- Holds the aileron's servo inside a drone's wing. Distances run forwards from the hinge line and up from the servo's mid-plane, in mm.
- Servo: case 35.5 × 15, output axis 70 ahead of the hinge and 8 from the case's front end. It must lift out downwards through an opening in the lower skin, from about 31 to 87 ahead.
- Its two lugs are 44 apart. Behind each goes a small screw block with a 3 mm peg, centred 4.75 up.
- The rear spar's front face is 7 ahead of the hinge.
- The skins lie about 15 above and 22 below the mid-plane at 91 ahead, and 10 above and below at the spar.
- Two foam webs, 5 thick, cross over the servo at about 69 and 41 ahead. They are cut away below heights of about 12 and 11.
- Peak servo torque is 2.4 N m: 55 N up or down at each lug.
- The servo's arm is 28 long, so its pushrod pulls or pushes fore and aft with 86 N. The pushrod runs 19.5 to one side of the plywood's middle, and the lugs lie 6 to the other: 43 N fore or aft and 50 N sideways at each lug.
- Dry, up to 50 °C; 120 a year.

The servo's torque acts in the plane of the rib, so a flat plate is the right shape: 3 mm birch plywood, laser-cut. The pushrod also loads it sideways. The 50 N, and the 55 N that act 6 mm beside the plywood's middle, bend the 12.7 mm leg ahead of the window with about 35 MPa. Birch plywood bears that along its face grain but not across it, so the rib must be cut with its face grain upright.

It is 84 mm long, from the rear spar to 91 mm ahead of the hinge. The front lug's block ends at 86 mm; the rest gives the rib's foot 4 mm of bond to the lower skin, ahead of the opening.

The servo's window is 36.1 mm long and open at the bottom, so the servo drops out without disturbing the rib. Its top edge lies 7.7 mm up, 0.2 mm clear of the case. Two 3.1 mm holes take the pegs of the screw blocks, which spread each lug's 55 N into the plywood.

Both foam webs have to pass over the servo. The rib is notched from above for them, 5.8 mm wide, and 3 to 4 mm of plywood remains between notch and window. That bridge is slender, but the upper skin is bonded along the rib's edge and stiffens it. Alone it would break: the front lug's 55 N, 40 mm from its thinnest place, would bend it with about 380 MPa. The leg ahead of the window has to pass them to the skins instead, through 19 mm of bond above and 4 mm below. Over 69 mm² that is 0.8 MPa, so both bonds must be full. The sideways load is harder on the foot. With the skins 37 mm apart, (50 × 15 + 55 × 6) / 37 = 29 N come on its 12 mm², another 2.4 MPa. So the foot also needs a 3 mm fillet of adhesive on both sides, which trebles its bond and brings this down to 0.8 MPa.

The model, in CadQuery:

```python
"""Aileron servo rib.

It lies flat: x runs aft from the hinge line, so that places ahead of the hinge are negative, and y runs up from the servo's mid-plane.
"""

import math
import cadquery as cq

SIDES = (-1, 1)
GLUE = 0.07  # bond line between a frame and its skin
PLAY = 0.1  # of a tube, pin or tab in its hole
SKIN = 0.8
PLY = 3
WING_ROOT = 175
WING_END = 1794
ROOT_CHORD, END_CHORD, SPAR_AT = 380, 210, 0.3  # the spar's line is unswept
WING_THICK, WING_CAMBER, TRAILING = 0.145, 0.02, 1  # section
WEB_OUT = 690  # along the span: where most outer webs begin
WEBS = {"tip": ((WEB_OUT, 191), (1697, 183)), "short rear": ((WEB_OUT, 224), (1340, 208))}
WEB_T = 5
WEB_PLAY = 0.4
SERVO_WEBS = ("tip", "short rear")
SERVO_BAY_Z = 9.5
AILERON = (62, 19, 790, 130, (60, 395, 730))
AILERON_X = 900
AILERON_Z = 3.8
HINGE_GAP = 1
REAR_SPAR_T = 6
LINK = 70
SERVO = (35.5, 15)
SERVO_AXIS = 8
SERVO_EARS = (50, 6.4, 2)
SERVO_FIX = 44
SERVO_SEAT = (7.4, 7.5, 9)
SEAT_PEG = 3
SERVO_TO_ROD = 18


def spot(frame, x, y, z):
    return cq.Vector(*(frame * cq.Location((x, y, z))).toTuple()[0])


def aileron_frame():
    """In the wing: on the hinge at the link, x along the hinge and y down the middle of the aileron."""
    sweep = math.atan((1 - SPAR_AT) * (ROOT_CHORD - END_CHORD) / (WING_END - WING_ROOT))
    _, nose, chord, *_ = wing_station(AILERON_X)
    droop = math.degrees(math.atan(AILERON_Z / AILERON[0]))
    return (
        cq.Location((AILERON_X, nose + chord - AILERON[0] / math.cos(sweep), AILERON_Z))
        * cq.Location((0, 0, 0), (0, 0, 1), -math.degrees(sweep))
        * cq.Location((0, 0, 0), (1, 0, 0), -droop)
        * cq.Location((AILERON[3], 0, 0))
    )


def foil_point(s, up, chord, thick, camber=0.0, inset=0.0):
    """A point (aft, high) of a NACA four-digit section; s runs from 0 at the nose to 1 at the trailing edge."""
    def at(v):
        body = 5 * thick * (0.2969 * v - 0.126 * v ** 2 - 0.3516 * v ** 4 + 0.2843 * v ** 6 - 0.1036 * v ** 8) + TRAILING / 2 * v * v
        return cq.Vector(chord * v * v, 4 * camber * v * v * (1 - v * v) + up * body)
    along = (at(s + 1e-4) - at(s - 1e-4)).normalized()
    return at(s) + cq.Vector(along.y, -along.x) * (up * inset)


def foil_run(station, y, up, inset=0.0):
    """How far along its run the section's upper or lower side reaches y."""
    _, nose, chord, thick, camber, _ = station
    a, b = 0.0, 1.0
    for _ in range(24):
        a, b = ((a + b) / 2, b) if nose + foil_point((a + b) / 2, up, chord, thick, camber, inset).x < y else (a, (a + b) / 2)
    return a


def foil_z(station, y, up, inset=0.0):
    """Height of the section's upper or lower side at y."""
    return station[5] + foil_point(foil_run(station, y, up, inset), up, *station[2:5], inset).y


def inner_z(frame, x, y, up):
    """Height, in a frame that lies askew in the wing, of the bond line under the skin."""
    z = 0.0
    for _ in range(4):
        p = spot(frame, x, y, z)
        z += foil_z(wing_station(p.x), p.y, up, SKIN + GLUE) - p.z
    return z


def wing_station(x):
    chord = ROOT_CHORD + (END_CHORD - ROOT_CHORD) * (abs(x) - WING_ROOT) / (WING_END - WING_ROOT)
    return x, SPAR_AT * (ROOT_CHORD - chord), chord, WING_THICK * chord, WING_CAMBER * chord, 0


def web_y(name, x):
    (x0, y0), (x1, y1) = WEBS[name]
    return y0 + (y1 - y0) * (x - x0) / (x1 - x0)


def web_z(name, x, up):
    """Height of a web's upper or lower edge."""
    return up * min(up * foil_z(wing_station(x), web_y(name, x) + e * WEB_T / 2, up, SKIN + GLUE) for e in SIDES)


def over_servo(frame, name, x):
    """Where a web crosses the plane x of the aileron's linkage: the lap with the servo's rib."""
    a, b = (spot(frame.inverse, *end, AILERON_Z) for end in WEBS[name])
    roof = spot(frame, x, a.y + (b.y - a.y) * (x - a.x) / (b.x - a.x), SERVO_BAY_Z)
    return roof.x, web_y(name, roof.x), (roof.z + web_z(name, roof.x, 1)) / 2


def askew_section(frame, faces, start, end):
    """The outline between the skins of a rib that stands in a frame of its own, clear of them on both faces."""
    stations = [start + (end - start) * k / 12 for k in range(13)]
    top, low = ([(y, pick(inner_z(frame, x, y, up) for x in faces)) for y in stations] for pick, up in ((min, 1), (max, -1)))
    low.reverse()
    return (
        cq.Workplane("XY")
        .moveTo(*top[0])
        .spline(top[1:], includeCurrent=True)
        .lineTo(*low[0])
        .spline(low[1:], includeCurrent=True)
        .close()
    )


frame, middle = aileron_frame(), -SERVO_TO_ROD - PLY / 2
servo_middle = -LINK + SERVO[0] / 2 - SERVO_AXIS
laps = [spot(frame.inverse, *over_servo(frame, name, middle)) for name in SERVO_WEBS]

rib = askew_section(frame, (middle - PLY / 2, middle + PLY / 2), -LINK - 21, -HINGE_GAP - REAR_SPAR_T).extrude(PLY)

# the servo's window is open on the side where the servo lifts out, and has a hole for the peg of each seat
window = (
    cq.Workplane("XY")
    .center(servo_middle, -SERVO[1] / 2)
    .rect(SERVO[0] + 0.6, 2 * SERVO[1] + 0.4)
    .extrude(PLY)
)
pegs = (
    cq.Workplane("XY")
    .pushPoints([(servo_middle + e * SERVO_FIX / 2, (SERVO_EARS[2] + SERVO_SEAT[1]) / 2) for e in SIDES])
    .circle((SEAT_PEG + PLAY) / 2)
    .extrude(PLY)
)
slots = (
    cq.Workplane("XY")
    .pushPoints([(p.y, p.z + 20 / 2) for p in laps])
    .rect(WEB_T + 2 * WEB_PLAY, 20)
    .extrude(PLY)
)

result = rib.cut(window).cut(pegs).cut(slots)
```
